In a container spreader a sliding beam bears down on the floor of a hollow beam, 604 mm wide and 581 high with 10 mm walls and 20 mm corner radii. The pad between them is 266 mm wide and 400 long, its middle 149 mm to one side of the hollow beam's middle. It presses with 350 kN, or 410 when the container is badly packed. Three ribs, 160 mm apart, are to back the floor there and lead the force into the side walls. Below the floor there are 319 mm to the container's roof, and beside the walls 150 mm. On one wall a 20 mm plate is welded over the ribs, 325 mm above the floor's underside. 1,200 ribs are needed a year.

A 10 mm floor can't carry 410 kN across 604 mm, so each rib takes a third, 137 kN, as a short beam under it and hands it to the side walls.

I cut it from 25 mm S355 as a U that slips over the hollow beam from below. A hollow beam this wide is held to about 0.6%, so it may be 3.6 mm too wide, and a rib with 0.2 mm of play on each side of 604 mm wouldn't slip on. I therefore have each beam measured where its ribs go, and cut their opening to the greatest width found plus 2 mm. For a beam of 604 mm that is 606, which leaves the welds 1 mm to bridge on each side. Under the floor the rib is 100 mm deep. The pad's off-centre place gives 11.8 kN m. Together with 160 mm of floor as its upper flange, the rib has about 70,000 mm³, so it sees some 170 MPa.

The nearer wall takes three quarters of the force. The arms therefore run 300 mm up the walls, which gives long welds, and taper from 60 mm wide near the bottom to 25 at the top as the force passes over. The rib stays 219 mm clear of the container, and its arms end 25 mm below the plate on the wall.

The model, in FreeCAD:

```python
"""Frame rib. Three back the floor of the hollow beam under each pad, and lead its 350 kN into the side walls. Drawn lying flat: y points up from the floor's underside, z along the beam."""

import FreeCAD as App
import Part
from FreeCAD import Vector

RIB_PLAY = 2  # both sides together
FLANGE_T = 25
BEAM_W = 280
BEAM_H = 520
BEAM_WALL = 10
PAD_T = 20
FRAME_RIB_H = 100
LANE_BAR, BEAM_GAP = (12, 100), 3
SLEEVE_W = 2 * BEAM_W + 2 * BEAM_WALL + LANE_BAR[0] + 4 * BEAM_GAP
SLEEVE_H = BEAM_H + 2 * PAD_T + 2 * BEAM_WALL + 1
MEASURED_W = SLEEVE_W  # before cutting, put in the hollow beam's greatest width, measured where its ribs go


def windows(sketch, w, h, r, places=((0, 0),)):
    """Openings with round corners in the sketch."""
    for x, y in places:
        core = Part.makePlane(w - 2 * r, h - 2 * r, Vector(x - w / 2 + r, y - h / 2 + r, 0))
        sketch = sketch.cut(core.makeOffset2D(r))
    return sketch


def outline(*corners):
    """A polygon in the sketch."""
    points = [Vector(x, y, 0) for x, y in corners]
    return Part.Face(Part.makePolygon(points + points[:1]))


edge = (MEASURED_W + RIB_PLAY) / 2
half = [(edge + 20, -FRAME_RIB_H), (edge + 60, -40), (edge + 25, 300)]
sketch = outline(*half, *[(-x, y) for x, y in half[::-1]])
sketch = windows(sketch, 2 * edge, SLEEVE_H, 2 * BEAM_WALL, [(0, SLEEVE_H / 2)])
piece = sketch.extrude(Vector(0, 0, FLANGE_T))

result = piece.translated(Vector(0, 0, -FLANGE_T / 2))
Part.show(result)
```
